Design the catch that locks a sliding hook to a notched bar on a fall-arrest anchor. A gloved thumb releases it. All positions are from its pivot; "up" is toward the bar, "out" toward the bar's end.

- Journal: 7.85 mm diameter, between cheeks 23 mm apart.
- Bar: underside 7.8 up. Notch floor 11.8 up and 7 mm long, with R1 corners, a square face on the outward side and a 45° ramp on the inward side. The square face is 26.7 out when the thumb presses, and 25.5 out once an outward load has slid the hook 1.2 mm and brought the catch against it.
- Pushing the hook inward must click the catch over the teeth by itself.
- An outward load of 8 kN on the square face must never open it.
- Pressed, it clears the teeth by at least 0.5 mm.
- A torsion spring sits round the journal, 12.6 mm across and 11.5 mm long, and pushes the thumb piece outward.
- A wall 4 in, 38.5 down ends the thumb's stroke. The cheeks' back edges run from 25.5 out, 4 up to 6.5 out, 53 down; the thumb piece stays inside them.

It works outdoors, in grit. 20,000 are needed a year.

The load must close the catch, so its nose stands up into the notch with its square face 25.5 mm out. The force then passes about 10 mm above the pivot and turns the nose deeper. The spring carries none of it.

The nose is 3.5 mm thick at the top, with an R1 corner to match the notch root. Its back falls at 45° like the ramp, so an inward push ducks it. Below the pivot a thumb tab tapers from 2.5 to 2 mm. It meets the wall after 12.6°, when the nose is 1.1 mm clear of the teeth. On its way down the nose swings nearly 1.2 mm outward, so a hook that bears on the square face must first be pushed 1.2 mm inward.

The body is 22 mm wide, 1 mm less than the gap. Two 4.5 mm ears carry the pivot and leave 13 mm between them for the spring. The notch floor's push on the nose raises the pivot load to about 8,700 N, so they bear 8,700/(2 × 4.5 × 7.85) = 123 MPa.

Nose, ears and angled tab would take several milling set-ups, so 20,000 a year are investment cast in 42CrMo4. Then the 8 mm hole is reamed and the part hardened and zinc plated.

The part in CadQuery (millimetres):

```python
"""Pawl. The origin is on the bar's axis, 11.5 mm in and 19 mm up from the pivot; +y is in, +z is up."""

import math

import cadquery as cq

BAR_D = 25.4
BAR_R = BAR_D / 2
NOTCH_DEPTH = 5.5
NOTCH_Z = NOTCH_DEPTH - BAR_R
HOOK_W, CHEEK = 31, 4
HOOK_GAP = HOOK_W - 2 * CHEEK
HOOK_BACK = -37
HOOK_BOTTOM = -72
PIVOT = (-11.5, -19)
PIVOT_HOLE = 8
PAWL_W, PAWL_R = HOOK_GAP - 1, 1
KNEE, TAB_FOOT = (-21, -29), (-18, -57.5)
TAB, TAB_TIP = 2.5, 2  # its thickness at the knee and at the foot
NOSE_TOP = 3.5  # the nose reaches the notch's root and bears on the whole tooth
EAR, EAR_FOOT_Z, HUB_R = 4.5, -31, 6


def corners(body, *points):
    edges = body.edges("|X")
    return [edges.edges(cq.selectors.NearestToPointSelector((0, *p))).val() for p in points]


drilled = True

back = KNEE[0] + TAB
crest = (HOOK_BACK + NOSE_TOP, NOTCH_Z)
crook = (back, crest[1] - (back - crest[0]))  # the nose's back falls at 45 degrees, like the ramp

# two ears, with the spring between them
foot_y, foot_z = back - PIVOT[0], EAR_FOOT_Z - PIVOT[1]
angle = math.atan2(foot_z, foot_y) + math.acos(HUB_R / math.hypot(foot_y, foot_z))
tangent = (PIVOT[0] + HUB_R * math.cos(angle), PIVOT[1] + HUB_R * math.sin(angle))
hub_top = (PIVOT[0], PIVOT[1] + HUB_R)
ears = (
    cq.Workplane("YZ")
    .polyline([hub_top, (crest[0] + NOSE_TOP, hub_top[1]), (back, EAR_FOOT_Z), tangent])
    .threePointArc((PIVOT[0] + HUB_R, PIVOT[1]), hub_top)
    .close()
    .extrude(PAWL_W / 2, both=True)
)
spring_gap = cq.Workplane("XY", origin=(0, 0, HOOK_BOTTOM)).box(
    PAWL_W - 2 * EAR, -2 * HOOK_BACK, -HOOK_BOTTOM, centered=(True, True, False)
)

# nose and thumb tab
blade = (
    cq.Workplane("YZ")
    .polyline([
        crest,
        (HOOK_BACK, NOTCH_Z),
        (HOOK_BACK, -BAR_R),
        KNEE,
        TAB_FOOT,
        (TAB_FOOT[0] + TAB_TIP, TAB_FOOT[1]),
        (back, KNEE[1]),
        crook,
    ])
    .close()
    .extrude(PAWL_W / 2, both=True)
)
blade = blade.newObject(corners(blade, (HOOK_BACK, NOTCH_Z), KNEE, crook)).fillet(PAWL_R)

pawl = ears.cut(spring_gap).union(blade)
if drilled:
    pawl = pawl.cut(
        cq.Workplane("YZ").center(*PIVOT).circle(PIVOT_HOLE / 2).extrude(PAWL_W, both=True)
    )

result = pawl
```
